- Two of these, back to back, make the rim of a robot's removable wheel. There are four wheels a robot, so 120 pieces a year.
- Tyre: 13 × 5.00-6 with an inner tube and rim tape, on bead seats 152 mm in diameter. The tube's TR13 valve needs an 11.5 mm hole.
- Hub: a 38 mm pilot, and a flange with four M6 threads on a 54 mm circle. Both pieces are clamped against it.
- The tyre must go on and come off without levers.
- Load: up to 630 N on one wheel, plus drops from kerbs, and 45 Nm of drive.
- Mud, salt and stones. The wheels are carried by hand.

Splitting the rim at its middle lets each half enter the tyre from its own side, so no bead is levered over a flange. The halves are identical, and one mandrel makes all 120.

Spinning suits a thin round dish in these numbers, and 5052 stretches without cracking and resists salt. The sheet is 1.9 mm thick. The shape makes it stiff: a flat disc, a steep cone, a 152 mm bead seat and an outer flange turned outward.

The disc has a 38.4 mm bore for the hub's pilot and four 6.6 mm holes. At 45 Nm each screw takes 45 / 0.027 / 4 = 417 N, which presses on the sheet with about 37 MPa.

Eight 4.5 mm holes on a 94 mm circle take bolts that join the halves. These bolts and the hub's screws hold the rim together against the tyre's air: undone on a full tube, they let the halves fly apart. So the visible face says, between the two circles of holes and in letters 4 mm high: LET AIR OUT BEFORE UNDOING BOLTS. The letters stand 36.5 to 40.5 mm from the axis, where neither the hub's flange nor the bolts' heads and nuts cover them. They are milled 0.2 mm deep, which leaves 1.7 mm of sheet, and filled with black paint.

The valve's hole lies square to the cone. Every half has one, to keep a single piece; rim tape covers the spare.

Left square, the outer flange's trimmed edge would cut the hands that carry the wheel, and the valve hole's edges would cut the rubber stem. Both are rounded by 0.5 mm on each side of the sheet.

The model, in CadQuery:

```python
"""Rim half."""

import cadquery as cq

CLEAR = {4: 4.5, 6: 6.6}  # ISO 273 clearance holes
DRIVE_HUB = {"pilot": 38, "pcd": 54}
RIM = 1.9
RIM_BOLT_PCD = 94
RIM_DISH = [(DRIVE_HUB["pilot"] / 2 + 0.2, 0), (55, 0), (66, 22), (74, 27), (74.5, 43), (86, 44), (89, 50)]  # the visible face, from the bolted disc outward
VALVE = (60.5, 11, 11.5)  # radius, height in the dish, hole for a TR13 stem
EDGE = 0.5  # rounds the flange's trimmed edge and the valve's hole, on each side of the sheet
WARNING, WARNING_R, WARNING_STEP = "LET AIR OUT BEFORE UNDOING BOLTS", 38.5, 5  # middle radius, degrees from letter to letter
CUTTER, CUTTER_DEPTH = 0.5, 0.2  # the letters' grooves, filled with black paint
LETTERS = {"A": "ajnlc gi", "B": "ghlnmabfh", "D": "amnlfba", "E": "omac gh", "F": "oma gh", "G": "lnjdbfih", "I": "bn", "L": "mac", "N": "amco", "O": "bdjnlfb",
           "R": "amnlhg hc", "S": "lnjhfbd", "T": "mo nb", "U": "mdbfo", " ": ""}  # the cutter's ways over five rows of three points, a to o from the lower left


def rim_line(depth):
    """The dish's (r, z) line, depth under its visible face."""
    ways = [(cq.Vector(*b) - cq.Vector(*a)).normalized() for a, b in zip(RIM_DISH, RIM_DISH[1:])]
    normals = [cq.Vector(w.y, -w.x) for w in ways]
    mitres = [normals[0], *((a + b) * (1 / (1 + a.dot(b))) for a, b in zip(normals, normals[1:])), normals[-1]]
    return [(p[0] + m.x * depth, p[1] + m.y * depth + RIM) for p, m in zip(RIM_DISH, mitres)]


def rim_section():
    face, back = rim_line(0), rim_line(RIM)
    bends = [0, 3, 3 + RIM, 3, 3 + RIM, 3]
    points = back + face[::-1]
    radii = [*(r and 6 + RIM - r for r in bends), EDGE] + [*bends, EDGE][::-1]
    sketch = cq.Sketch().polygon([*points, points[0]])
    for (x, y), radius in zip(points, radii):
        if radius:
            sketch = sketch.reset().vertices(cq.selectors.NearestToPointSelector((x, y, 0))).fillet(radius)
    return sketch.reset()


def valve_plane():
    (r0, z0), (r1, z1) = RIM_DISH[1:3]
    return cq.Plane(origin=(VALVE[0], 0, VALVE[1] + RIM), xDir=(0, 1, 0), normal=(z0 - z1, 0, r1 - r0))


def warning():
    """The warning's grooves, 4 mm high; the letters run clockwise with their tops outward."""
    grooves = []
    for k, letter in enumerate(WARNING):
        turn = WARNING_STEP * ((len(WARNING) - 1) / 2 - k)
        for way in LETTERS[letter].split():
            line = [cq.Vector(0.9 * (i % 3 - 1), WARNING_R + (4 - CUTTER) / 4 * (i // 3 - 2)) for i in map("abcdefghijklmno".index, way)]
            for a, b in zip(line, line[1:]):
                along = (b - a).normalized() * (CUTTER / 2)
                across = cq.Vector(-along.y, along.x)
                corners = (a - along - across, b + along - across, b + along + across, a - along + across)
                groove = (
                    cq.Workplane("XY", origin=(0, 0, RIM - CUTTER_DEPTH))
                    .polyline([(p.x, p.y) for p in corners])
                    .close()
                    .extrude(CUTTER_DEPTH)
                    .rotate((0, 0, 0), (0, 0, 1), turn)
                )
                grooves.append(groove.val())
    return cq.Workplane(obj=grooves[0].fuse(*grooves[1:]).clean())


rim = (
    cq.Workplane("XZ")
    .placeSketch(rim_section())
    .revolve(360, (0, 0, 0), (0, 1, 0))
    .rotate((0, 0, 0), (0, 0, 1), 180)  # begins opposite the valve, so that no seam crosses its hole
)
hub_bolts = cq.Workplane("XY").polarArray(DRIVE_HUB["pcd"] / 2, 45, 360, 4).circle(CLEAR[6] / 2).extrude(RIM)
rim_bolts = cq.Workplane("XY").polarArray(RIM_BOLT_PCD / 2, 22.5, 360, 8).circle(CLEAR[4] / 2).extrude(RIM)
valve = cq.Workplane(valve_plane()).workplane(offset=-RIM - 2).circle(VALVE[2] / 2).extrude(RIM + 2 + 1.5)
rim = rim.cut(hub_bolts).cut(rim_bolts).cut(valve)
rim = (
    rim.faces("%CYLINDER")
    .faces(cq.selectors.NearestToPointSelector((VALVE[0], 0, VALVE[1])))
    .edges("not %LINE")
    .fillet(EDGE)
)
rim = rim.cut(warning())

result = rim
```
